Design the table that joins a linear axis's steel carriage to the arm it carries. Zero is the carriage's middle, at the level of the fixed body's top; x along travel, mm.

Below: the carriage's ground top, 124 long, 71 wide, 0.7 up. It has M5 threads at x = 0 and ±42, y = ±30, and 4 mm dowels at x = ±42. Grease must reach it at x = 19, y = ±31.5, and at x = -28, y = 0, from a gun applied at the sides.

Above: the arm's flat foot, 12 up, with M6 screws at x = ±42, y = ±51.5 and 6 mm dowels at x = 0, y = ±51.5. A steel strip 84 wide must run lengthwise between the two. A 3 mm cover lies round the foot's seats.

The body's upper part is 93 wide. Plastic end hoods and a sensor flag fix to the table. Two plastic shoes that lift the strip stand in it on 2.9 mm pegs at x = ±42, y = ±21. The arm rolls it with 75 N m. 500 a year.

The strip splits the table: it is screwed down inside the strip's path and carries the arm outside it. I mill it from 6061-T6 plate, since nearly every face needs machining, and anodise it.

A channel 85.4 mm wide lets the strip through. Six pads outside it rise to 12 mm, and only these are finished for the arm. The M6 threads run through the full 16 mm at the sides, which also reach 4 mm down beside the body, with 0.7 mm of play.

The thin place that carries the load is the 4.8 mm floor under the strip. Roll pulls one row of pads up with 75 / 0.103 = 730 N, 21.5 mm outside the carriage's screws, and between the screws' sinks the floor sees about 60 MPa.

Countersunk screws stay below the strip. One dowel has a round hole and the other a slot, so the spacing need not be exact. Grease runs from a nipple thread in each side through grooves 1.5 mm deep in the underside, closed by the carriage's ground top.

CAD program (build123d, mm):

```python
"""X carriage table. Z = 0 is the body's mounting face, 63 below the brief's zero."""

import math
from types import SimpleNamespace
from build123d import *

OVERTRAVEL = 10
HOLE_PITCH = 100
PLAY = 0.7  # between the carriage and the body
CLEARANCE = {2.5: 2.9, 3: 3.4, 4: 4.5, 5: 5.5, 6: 6.6}
COUNTERSINK = {3: 7.4, 4: 9.2, 5: 11.4}
THREAD_PITCH = {2.5: 0.45, 3: 0.5, 4: 0.7, 5: 0.8, 6: 1, 8: 1.25}
WALL = 3.5
LEDGE_DROP = 25
STRIP_LAP = 5.5
LOOP_R = 5
GUIDE_GAP = 0.5  # from the balls' centres to the track and to the block
TRACK_PROUD = 2.5
TRACK_SHORT = 1.5  # at each end, so that housing and end block seat on the body alone
TABLE_TOP = 12
COVER_SEAT = 8.4
CHANNEL_FLOOR = 5.5
CHANNEL_END = 2.5
SKIRT = 4
PAD_EDGE_R = 1.5
CHANNEL_STEP, RECESS_TOP, POCKET_R = 9, 7, 3.5
TABLE_DOWEL = 4
DOWEL_FLOAT = 1  # table and arm each stand on one round hole and one slot, so much longer than its dowel
GREASE_X, GREASE_D = 12.5, 2.5
WELL_X = 19
WELL_OUT = 1.5
GREASE_W, GREASE_DEPTH, NUT_PORT = 3, 1.5, 34  # grooves under the table; from the nut's flange to its oil hole
GREASE_Z = 3.1
SIDE_SCREW_X, SIDE_SCREW_Z = 3.75, -1
RECESS = {-1: (-12, 18), 1: (7, 18)}  # for flag and nipple on the sensors' side, for the nipple on the other
PEG_HOLE = 3.2
PEG_L = 7
PEG_Z = -0.5
PEG_LOCK = 4
SHOE_IN = 20
SHOE_PEG_Y = 21
JOURNAL_D = 12
NUT_FLANGE_T = 10
BEARING_D = 28
BEARING_W = 8
PAIRED_TAIL = SimpleNamespace(paired=True, d=BEARING_D, width=2 * BEARING_W, journal=JOURNAL_D, length=31)
BUFFER_SEAT = 5
TAIL_IN, TAIL_FLOAT = 8, 2
COVER_H = 34.5
PLATE_T = 12
CASE_END = COVER_H + PLATE_T
CORNER_IN = 4.5
CORNER_Z = 26
HOLDER_L = 53
SENSOR_OUT = 10
SENSOR_X = 49
SENSOR_BEAM = 6.5
FLAG_T = 1


def slide(**sizes):
    """One slide's own sizes, and those that follow from them."""
    s = SimpleNamespace(**sizes)
    s.start = CASE_END + s.housing_t
    s.end = s.start + s.length
    s.track_l = s.length - 2 * TRACK_SHORT
    s.ledge = s.top - LEDGE_DROP
    s.inner = s.upper / 2 - WALL
    s.ball_y = s.inner - TRACK_PROUD - GUIDE_GAP
    s.opening = s.strip_w - 2 * STRIP_LAP
    s.magnet_y = s.strip_w / 2 - STRIP_LAP / 2
    s.neck = s.opening / 2 - 1
    s.channel = s.strip_w / 2 + PLAY
    s.flag_y = s.upper / 2 + SENSOR_OUT
    s.recess_y = s.flag_y - FLAG_T / 2
    free = OVERTRAVEL + s.block_l / 2 - BUFFER_SEAT
    s.housing_spigot = s.home - free - s.near_l - NUT_FLANGE_T - s.start
    s.end_spigot = s.end - s.home - s.stroke - free - s.far_l
    s.tail_depth = TAIL_IN + s.tail.length + TAIL_FLOAT
    s.columns = [s.first_hole + k * HOLE_PITCH for k in range(s.holes)]
    s.holders = [(s.home - HOLDER_L, 1), (s.home + s.home_holder[0], s.home_holder[1])]
    far = s.home + s.stroke + HOLDER_L - SENSOR_X + SENSOR_BEAM
    s.holders.append((far - s.far_way * (SENSOR_X - SENSOR_BEAM), s.far_way))
    s.table_screws = [(x * (s.block_l / 2 - SHOE_IN), y * (s.neck - 5.5)) for x in (-1, 0, 1) for y in (-1, 1)]
    s.table_dowels = [(x * (s.block_l / 2 - SHOE_IN), 0) for x in (-1, 1)]
    s.wells = [(WELL_X, y * (s.ball_y - 2 * LOOP_R + WELL_OUT)) for y in (-1, 1)]
    s.nut_port = (NUT_PORT - s.block_l / 2, 0)
    s.cover_screws = [(x * s.pad_x / 2, y * s.pad_y) for x in (-1, 1) for y in (-1, 1)]
    s.corners = [(y, z * CORNER_Z) for y in (s.case[0] + CORNER_IN, s.case[1] - CORNER_IN) for z in (-1, 1)]
    s.end_screws = [(side * y, z) for y, z in s.end_holes for side in (-1, 1)]
    s.end_dowels = [(side * s.end_dowel[0], s.end_dowel[1]) for side in (-1, 1)]
    return s


X_SLIDE = slide(
    name="X", stroke=1250, width=120, upper=93, top=63, axis=32, strip_w=84, foot=26, motor_y=100, case=(-47, 135.5),
    length=1510, housing_t=24.5, end_t=25, home=201, block_l=124, cap_l=24, motor_l=98.3,
    near_l=35, far_l=35, far_buffer=(38, 29), tail=PAIRED_TAIL, end_dowel=(53, 18),  # the far buffer passes over the tail's bearings
    home_holder=(23, 1),  # the second mounting screw stands free between the limit and the home switch
    holes=15, first_hole=45, hole_y=54, hole_d=6.8, hole_thread=(8, 16), dowel=6, far_way=-1, clamp_y=30,
    housing_w=93, housing_top=63, end_holes=((54.5, 31), (45.3, 7.2)), end_thread=5, panel=True,
    table_w=118, cap_taper=8.5, pad_x=42, pad_y=51.5, pad=(18, 12), pad_thread=(6, 16), pad_dowel=6)
WAYS = {"+x": Rot(0, -90, 0), "-x": Rot(0, 90, 0), "+y": Rot(90, 0, 0), "-y": Rot(-90, 0, 0), "+z": Rot(180, 0, 0), "-z": Rot(0, 0, 0)}


def toward(way, *point):
    """The place of a screw or hole at that point, running that way."""
    return Pos(*point) * WAYS[way]


def both_sides(half):
    """A symmetric outline from its right half."""
    return [*half, *((-y, z, *r) for y, z, *r in reversed(half))]


def outline(corners):
    """A face through corners (x, y) or (x, y, radius)."""
    with BuildSketch() as face:
        Polygon(*[c[:2] for c in corners], align=None)
        for x, y, radius in (c for c in corners if len(c) > 2):
            fillet(face.vertices().sort_by_distance((x, y, 0))[0], radius)
    return face.sketch


def rectangle(x0, x1, y0, y1, *radius):
    return [(x0, y0, *radius), (x1, y0, *radius), (x1, y1, *radius), (x0, y1, *radius)]


def hole(d, depth, thread=0, cbore=None, csink=0, point=False, point_angle=140):
    """The room of one hole, running down from z = 0. thread: the tapped length at diameter d, with the core drilled on to depth."""
    core = d - THREAD_PITCH[d] if thread else d
    steps = [(cbore[0] / 2, 0), (cbore[0] / 2, -cbore[1]), (d / 2, -cbore[1])] if cbore else [(csink / 2, 0), (d / 2, (d - csink) / 2)] if csink else [(d / 2, 0)]
    if 0 < thread < depth:
        steps += [(d / 2, -thread), (core / 2, -thread)]
    else:
        core = d
    tip = core / 2 / math.tan(math.radians(point_angle / 2)) if point else 0
    section = Face(Wire.make_polygon([(r, 0, z) for r, z in [(0, 0), *steps, (core / 2, -depth), (0, -depth - tip)]]))
    return Solid.revolve(section, 360, Axis.Z)


def tapped(d, length):
    """A blind thread, drilled three pitches deeper."""
    return hole(d, length + 3 * THREAD_PITCH[d], length, point=True)


def reamed(d, length):
    """A blind H7 dowel hole with a lead-in."""
    return hole(d, length, csink=d + 0.6).fuse(hole(d - 0.2, length + 0.8, point=True))


def grease_ways(s):
    """Grooves under the table, shut by the block's ground top. One nipple feeds both ball circuits by ways of equal length, the other the nut alone."""
    back = s.ball_y - 2 * LOOP_R
    return [[(GREASE_X, -back), (GREASE_X, 0), (WELL_X, 0)], s.wells, [(GREASE_X, back), (0, 0), s.nut_port]]


def pad_places(s):
    return [(x * s.pad_x, y * s.pad_y) for x in (-1, 0, 1) for y in (-1, 1)]


def peg_y(s):
    return s.upper / 2 + 4.5


s = X_SLIDE

end, half, top, skirt = s.block_l / 2, s.table_w / 2, s.top, s.upper / 2 + PLAY
floor, back = top + CHANNEL_FLOOR, s.ball_y - 2 * LOOP_R
thread, depth = s.pad_thread
with BuildPart() as part:
    with BuildSketch(Plane.YZ):
        Polygon(*both_sides([(skirt, top + PLAY), (skirt, top - SKIRT), (half, top - SKIRT), (half, top + COVER_SEAT), (s.channel, top + COVER_SEAT), (s.channel, floor)]), align=None)
    extrude(amount=end, both=True)
    with BuildSketch(Plane.XY.offset(top + COVER_SEAT)):
        with Locations(*pad_places(s)):
            RectangleRounded(*s.pad, PAD_EDGE_R)
    extrude(amount=TABLE_TOP - COVER_SEAT)
    with BuildSketch(Plane.XY.offset(top + CHANNEL_END)):
        with Locations((end, 0), (-end, 0)):
            RectangleRounded(2 * CHANNEL_STEP, 2 * s.channel, POCKET_R)
    extrude(amount=TABLE_TOP, mode=Mode.SUBTRACT)
    for side in (-1, 1):
        with BuildSketch(Plane.XZ.offset(-side * s.recess_y)):
            add(outline(rectangle(*RECESS[side], top - 3 * SKIRT, top + RECESS_TOP, POCKET_R)))
        extrude(amount=-side * 5, mode=Mode.SUBTRACT)
    with Locations(*[(x, y, top + TABLE_TOP) for x, y in pad_places(s) if x]):
        add(hole(thread, depth) if depth >= TABLE_TOP + SKIRT else hole(thread, depth + 2, depth, point=True), mode=Mode.SUBTRACT)
    with Locations(*[(x, y, top + TABLE_TOP) for x, y in pad_places(s) if not x]):
        add(reamed(s.pad_dowel, 7), mode=Mode.SUBTRACT)
    with Locations(*[(x, y, top + COVER_SEAT) for x, y in s.cover_screws]):
        add(tapped(3, 6.2), mode=Mode.SUBTRACT)
    with Locations(*[(x, y, floor) for x, y in s.table_screws]):
        add(hole(CLEARANCE[5], CHANNEL_FLOOR, csink=COUNTERSINK[5]), mode=Mode.SUBTRACT)
    with Locations((*s.table_dowels[0], floor)):
        add(hole(TABLE_DOWEL, CHANNEL_FLOOR), mode=Mode.SUBTRACT)
    with BuildSketch(Plane.XY.offset(floor)):
        with Locations(s.table_dowels[1]):
            SlotOverall(TABLE_DOWEL + DOWEL_FLOAT, TABLE_DOWEL)
    extrude(amount=-CHANNEL_FLOOR, mode=Mode.SUBTRACT)
    with Locations(*[(x * (end - SHOE_IN), y * SHOE_PEG_Y, floor) for x in (-1, 1) for y in (-1, 1)]):
        add(hole(PEG_HOLE, CHANNEL_FLOOR), mode=Mode.SUBTRACT)
    with Locations(*[toward(way, x, side * peg_y(s), top + PEG_Z) for way, x in (("+x", -end), ("-x", end)) for side in (-1, 1)]):
        add(hole(PEG_HOLE, PEG_L + 0.5, point=True, point_angle=118), mode=Mode.SUBTRACT)
    for way, side in (("+y", -1), ("-y", 1)):
        with Locations(*[toward(way, x, side * half, top + SIDE_SCREW_Z) for x in (-SIDE_SCREW_X, SIDE_SCREW_X)]):
            add(hole(3, half - skirt), mode=Mode.SUBTRACT)
        with Locations(*[toward(way, k * (end - PEG_LOCK), side * half, top + PEG_Z) for k in (-1, 1)]):
            add(hole(3, half - peg_y(s)), mode=Mode.SUBTRACT)
        with Locations(toward(way, GREASE_X, side * s.recess_y, top + GREASE_Z)):
            add(tapped(4, 6), mode=Mode.SUBTRACT)
            add(hole(GREASE_D, s.recess_y - back + 1.5, point=True), mode=Mode.SUBTRACT)
        with Locations(toward("+z", GREASE_X, side * back, top + PLAY)):
            add(hole(GREASE_W, GREASE_Z - PLAY + 0.5, point=True), mode=Mode.SUBTRACT)
    with BuildSketch(Plane.XY.offset(top + PLAY)):
        for way in grease_ways(s):
            for a, b in zip(way, way[1:]):
                SlotCenterPoint((Vector(a) + Vector(b)) / 2, b, GREASE_W)
    extrude(amount=GREASE_DEPTH, mode=Mode.SUBTRACT)

result = part.part
```
